Customers bolt a 30 g action camera on top of our small quadcopter. Design the mount that takes it.

Datum: centre of the craft, top of the frame plate z = 0, nose toward -y. M2 threads lie 3 mm below the plate's top at (±9, -56) and (0, -24.7), with clearance holes through the plate. The action camera has two fingers, 3 mm thick and 6.1 mm apart centre to centre, with an M3 cross bolt. Its user sets the tilt and clamps the bolt.

Keep clear of three things. The pilot's camera lens, 11.6 mm across on the centreline, rises to z = 1.2 ahead of y = -51. The battery fills the space behind y = -16. Just ahead of it a screw head, 3.5 mm across and 1.7 mm high, stands on the plate at (0, -18).

In a crash stop the camera pulls forward with 15 N, up to 13 mm above the plate. The aim must hold in flight, and the part shouldn't shatter. 1,000 a year.

The fork has to hold its aim yet survive a crash, so it is PA12, printed from powder on its sole.

Three lugs, 3 mm thick with 3.1 mm gaps, take the two fingers. The M3 hole is 3.2 mm, 8.7 mm above the plate at y = -35.2. Gap roots are rounded by 0.8 mm, since clamping the bolt bends the lugs sideways there. Toward the nose the lugs run down in ramps, in line with the 15 N pull.

The sole is 2 mm thick and reaches all three screws. It tips about its front edge, so the rear screw holds 15 × 13 / 33.9 = 5.8 N. Ahead of the lugs the sole splits into two legs, 13 mm apart, and the lens rises between them with 0.7 mm on each side. At the back it ends at y = -22.2, clear of the screw head by 2.4 mm and of the battery.

CAD program (CadQuery, mm):

```python
"""Camera fork."""

import math
import cadquery as cq

INNER_POST = 24.7
NOSE_X = 9
NOSE_Y = -56
M2_CLEAR = 2.2
MOUNT_T = 2
RIB = 0.4  # rise of the ribs across the outer lugs' ramps
LUG_T, LUG_GAP, LUG_ROOT = 3, 3.1, 0.8  # three-lug M3 fork for an action camera's 3 mm fingers
LUG_PITCH = LUG_T + LUG_GAP
LUG_R, LUG_Y, LUG_H, LUG_HOLE, LUG_BACK = 4, -35.2, 8.7, 3.2, -30.2
NOSE_SPOTS = [(NOSE_X, NOSE_Y), (-NOSE_X, NOSE_Y)]


def polar(radius, angle):
    return radius * math.cos(math.radians(angle)), radius * math.sin(math.radians(angle))


def both_sides(half):
    """A half outline (x, y, corner radius) and its mirror image."""
    return half + [(-x, y, r) for x, y, r in reversed(half) if x]


def outline(corners):
    """A wire through corners (x, y, radius), each rounded by its own radius."""
    wire = cq.Wire.makePolygon([cq.Vector(x, y, 0) for x, y, _ in corners], close=True)
    for x, y, radius in corners:
        if radius:
            corner = min(wire.Vertices(), key=lambda v: math.dist(v.toTuple()[:2], (x, y)))
            wire = wire.fillet2D(radius, [corner])
    return wire


def ribbed(foot, head):
    """Corners (y, z) of a ramp that climbs in ribs."""
    count = round((head[1] - foot[1]) / RIB)
    run, rise = (head[0] - foot[0]) / count, (head[1] - foot[1]) / count
    return [(foot[0] + run * (k + tread), foot[1] + rise * k) for k in range(count) for tread in (0, 1)] + [head]


def lug(ramp, x, width):
    """A fork lug centred on x; ramp: the corners of its foot, from the front."""
    front, back = polar(LUG_R, 145), polar(LUG_R, 25)
    front, back = (LUG_Y + front[0], LUG_H + front[1]), (LUG_Y + back[0], LUG_H + back[1])
    return (
        cq.Workplane("YZ", origin=(x - width / 2, 0, 0))
        .polyline([back, (LUG_BACK, LUG_H - 2.4), (LUG_BACK, 1), (ramp[0][0], 1), *ramp, front])
        .threePointArc((LUG_Y, LUG_H + LUG_R), back)
        .close()
        .moveTo(LUG_Y, LUG_H)
        .circle(LUG_HOLE / 2)
        .extrude(width)
    )


def make_camera_fork():
    sole = outline(both_sides([
        (0, -INNER_POST + 3.1, 2.7), (7, -26.5, 0.5), (8.8, -36, 20), (NOSE_X + 2.7, NOSE_Y - 2.6, 2.2),
        (NOSE_X - 2.5, NOSE_Y - 2.6, 2.2), (NOSE_X - 2.5, -44.3, 6),
    ]))
    knee = (LUG_Y - 6.2, 5.3)
    gaps = (
        cq.Workplane("XZ", origin=(0, LUG_Y, MOUNT_T + LUG_H))
        .rarray(LUG_PITCH, 1, 4, 1)
        .box(LUG_GAP, 2 * LUG_H, 4 * LUG_H)
        .edges("|Y")
        .fillet(LUG_ROOT)
    )
    fork = lug([(-44.2, MOUNT_T), knee], 0, 3 * LUG_PITCH).cut(gaps)
    for x in (-LUG_PITCH, LUG_PITCH):
        fork = fork.union(lug(ribbed((-49.4, MOUNT_T), knee), x, LUG_T))
    holes = (
        cq.Workplane("XY")
        .pushPoints([*NOSE_SPOTS, (0, -INNER_POST)])
        .circle(M2_CLEAR / 2)
        .extrude(LUG_H + LUG_R + 1)
    )
    return (
        fork
        .intersect(cq.Workplane("XY").add(sole).toPending().extrude(LUG_H + LUG_R + 1))
        .union(cq.Workplane("XY").add(sole).toPending().extrude(MOUNT_T))
        .cut(holes)
    )


result = make_camera_fork()
```
